The base of an indoor robot is a regular hexagon, and three of its sides need a plain removable cover. Datum: the middle of one side, at the top edge of the fixed rim below.

- The cover rests on mounting faces 293 mm from the hexagon's centre. The sides next to it have the same covers or similar ones.
- Threaded M4 points lie 20 mm up at 103 mm to the left and right, and 205 mm up in the middle.
- The base's top is 229 mm up.
- Nothing may stand more than 300 mm from the centre, measured square to the side, apart from screw heads.
- It must come straight off outward, without disturbing its neighbours.
- It carries no load but the odd knock from a foot or trolley.
- Dry corridors; 30 a year.

Nothing here needs a fold. Three screws hold a flat plate, and a flat plate lifts straight off. It is laser-cut from 3 mm 5052-H32, stiff enough for a knock between screws 206 mm apart, and weighs about 0.6 kg. Its outer face lies 296 mm from the centre, inside the 300 mm limit.

The width follows from the hexagon. At the mounting faces one side is 2 × 293 × tan 30° = 338.3 mm long. The panel is 337.3 mm wide, so each edge keeps 0.5 mm from the corner and neighbouring panels never bind.

It is 227 mm high, from 2 mm above the rim up to the base's top. The three holes are 4.5 mm for M4, which takes up small errors in the mounting points. The corners are rounded to 2 mm.

The part in CadQuery (millimetres):

```python
"""Cover panel. The origin lies in the plane of the mounting faces, 4 mm above the rim's top edge; y points up and z outward."""

from math import radians, tan
import cadquery as cq

SHEET = 3
CLEAR = {3: 3.4, 4: 4.5, 5: 5.5, 6: 6.6, 8: 9, 10: 11}
HEX = 296
SEAM_Z = 252
SEAM = 2
BASE_TOP = 480
LATCH_X = 103
LATCH_Z = 255
TAB_BOLT = (0, 16)
LID_SCREW = 24

LID_BOLT = (0, BASE_TOP - LID_SCREW - LATCH_Z)
COVER_Z = SEAM_Z + SEAM / 2
spots = [(x, TAB_BOLT[1]) for x in (-LATCH_X, LATCH_X)]
d = CLEAR[4]
top = CLEAR[4]

result = (
    cq.Workplane("XY")
    .center(0, (COVER_Z + BASE_TOP) / 2 - LATCH_Z)
    .rect(2 * (HEX - SHEET) * tan(radians(30)) - 1, BASE_TOP - COVER_Z)
    .extrude(SHEET)
    .edges("|Z")
    .fillet(2)
    .faces(">Z")
    .workplane(origin=(0, 0, 0))
    .pushPoints(spots)
    .hole(d)
    .pushPoints([LID_BOLT])
    .hole(top)
)
```
